As a polisher's bridge travels, this part pulls the moving end of a cable chain along beside the frame. Distances are u outward from the frame's inner face and z from the floor. It starts from an upright steel plate on the bridge, whose outer face is at u = 165 mm, z = 1,083 to 1,183. The chain's end bracket is 125 mm wide, centred on u = 200, with its top at z = 920 and M6 screws from below at u = 165 and 235. A fixed rack with its screw heads lies between them, out to u = 208 at z = 1,035 to 1,065, along the whole travel. Allow 200 N of pull along the travel. One is needed for each of 40 machines a year.

The chain hangs directly below the rack, so a straight bracket would hit it; the arm has to go round. It is a C of 8 mm S235 plate, 80 mm wide, laser-cut and bent twice with an inside radius of 10 mm.

The upper limb leaves the bridge's plate at z = 1,125. The upright stands at u = 270, which is 62 mm clear of the rack's screws, and the lower limb runs back to u = 145, over the chain's bracket.

A pull of 200 N, 209 mm below the upper limb, twists that limb with 42 N m. The shear is 3 × 42,000 / (80 × 8²) = 25 MPa. The same thickness holds M6 threads, so the bracket is screwed on from below and needs no nuts. The arm is welded to the bridge's plate.

The part in build123d (millimetres):

```python
"""Tow arm."""

import math
from functools import cache
from build123d import *

BEND_R = {1.5: 1.5, 2: 2.5, 3: 3, 6: 8, 8: 10}
SIDE_W = 120
CHEEK_T = 12
TRUCK_U = -8
TRUCK_W = 146
TRUCK_OUT = TRUCK_U + TRUCK_W + CHEEK_T
SHOE_T = 15
SHOE_U = TRUCK_OUT + SHOE_T
CHAIN_H = 56
CHAIN_R = 150
TAB = 25
CHAIN_SCREWS = [(TAB, y) for y in (-35, 35)]
TRAY_W = 160
TRAY_T = 4
SIDE_TRAY_U = SIDE_W + TRAY_W / 2
SIDE_TRAY_Z = 560
TOW_Z = SIDE_TRAY_Z + TRAY_T + CHAIN_H + 2 * CHAIN_R
TOW_T = 8
TOW_ARM = [(SHOE_U, 1125), (270, 1125), (270, TOW_Z + TOW_T), (145, TOW_Z + TOW_T)]
UP = (0, 0, 1)
CUT = Mode.SUBTRACT


def on(point, way=UP):
    """A place whose z axis points that way."""
    return Pos(*point) if way == UP else Plane(origin=point, z_dir=way).location


def drill(points, diameter, depth, face=UP):
    """Holes into a face that looks that way."""
    with Locations(*[on(p, face) for p in points]):
        Cylinder(diameter / 2, depth, align=(Align.CENTER, Align.CENTER, Align.MAX), mode=CUT)


def folded(path, thickness):
    """The edge of a bent sheet; the metal lies left of the path."""
    corners, radius = [Vector(*p) for p in path], BEND_R[thickness]
    ways = [(b - a).normalized() for a, b in zip(corners, corners[1:])]
    lefts = [Vector(-w.Y, w.X) for w in ways]
    edges = [Edge.make_line(corners[k], corners[k] + lefts[k] * thickness) for k in (0, -1)]
    for depth in (0, thickness):
        here = corners[0] + lefts[0] * depth
        for corner, a, b, left_a, left_b in zip(corners[1:], ways, ways[1:], lefts, lefts[1:]):
            turn = math.atan2(a.cross(b).Z, a.dot(b))
            setback = (radius + thickness * (turn > 0)) * math.tan(abs(turn) / 2)
            start, end = corner - a * setback + left_a * depth, corner + b * setback + left_b * depth
            edges += [Edge.make_line(here, start), Edge.make_tangent_arc(start, a, end)]
            here = end
        edges.append(Edge.make_line(here, corners[-1] + lefts[-1] * depth))
    return Face(Wire(edges))


@cache
def make_tow_arm():
    with BuildPart() as piece:
        extrude(Plane.XZ * folded(TOW_ARM, TOW_T), 40, both=True)
        drill([(SIDE_TRAY_U + u, 0, TOW_Z + TOW_T) for _, u in CHAIN_SCREWS], 6, TOW_T)
    return piece.part


result = make_tow_arm()
```
